An end gate on a cargo deck folds outward through 90 degrees and then lengthens the deck for a stretcher. Two of these parts hold it level.

Use the hinge axis as datum, with outward positive. When the gate lies flat, the underside of its 60 mm wide upright is 16.5 mm below the axis. The deck's end bar spans -68 to -18 mm, and its underside is at that same level. Behind the bar a 60 mm wide stringer continues inward, also with its lower edges at that level. Its middle lies 4 mm nearer the deck's side than the upright's. Either or both may hold the part.

Someone may lean on the gate's free edge, 205 mm out, with 400 N. Stay within 50 mm outward of the axis, and hang no more than 35 mm below the bar's underside, or it will catch on obstacles. It gets mud and knocks. 1,200 a year.

Everything meets at one level, so a straight piece under the deck can be weld seat and gate rest at once. I fold a channel from 3 mm S355, open downward so that mud falls out. It is laser cut, bent and powder coated with the deck.

It reaches 45 mm outward. There the gate presses with 400 x 205 / 45 = 1,820 N, or 910 N on each of two stops. The free length from the end bar's edge is 63 mm, which gives 57 N m. The channel is 72 mm wide and 28 mm deep at that edge, with a section modulus of about 1,220 mm³, so the stress is only 47 MPa.

Toward both ends, where the moment fades, the sides taper to 18 mm. The tail runs back to -110 mm, so 42 mm of it lies under the stringer. The gate's load presses the tail up against the stringer, so the weld there is pulled only when a knock from below lifts the outer end. Then it keeps the tail from tearing off the stringer. One of the stringer's walls stands over the channel's bend, with a gap of 1.2 to 2.4 mm that this weld must fill. The pull comes on the weld across the end bar's outer edge: 910 x 155 / 92 = 1,530 N. At 50 mm long and with a throat of 1.5 mm, that weld sees 20 MPa.

The model, in CadQuery:

```python
"""Gate stop. A channel under the end bar, deepest at its edge, whose tail is welded to the stringer.
y counts outward from the hinge axis; z = 0 is the end bar's underside, 16.5 mm below that axis."""

import cadquery as cq

TUBE_H = 50
DECK_GAP = 18
STOP_T, STOP_W, STOP_H, STOP_Y = 3, 72, 28, (-110, 45)

half, (tail, tip) = STOP_W / 2, STOP_Y
radius = 1.5 * STOP_T  # inside the bends

channel = (
    cq.Workplane("XY", origin=(0, tail, -STOP_H))
    .box(STOP_W - 2 * STOP_T, tip - tail, STOP_H - STOP_T, centered=(True, False, False))
    .edges("|Y and >Z")
    .fillet(radius)
)

stop = (
    cq.Workplane("YZ")  # y and z
    .polyline([(tail, 0), (tail, -18), (-DECK_GAP - TUBE_H, -STOP_H), (0, -STOP_H), (tip, -18), (tip, 0)])
    .close()
    .extrude(half, both=True)
    .edges("|Y and >Z")
    .fillet(radius + STOP_T)
    .cut(channel)
)

result = stop
```
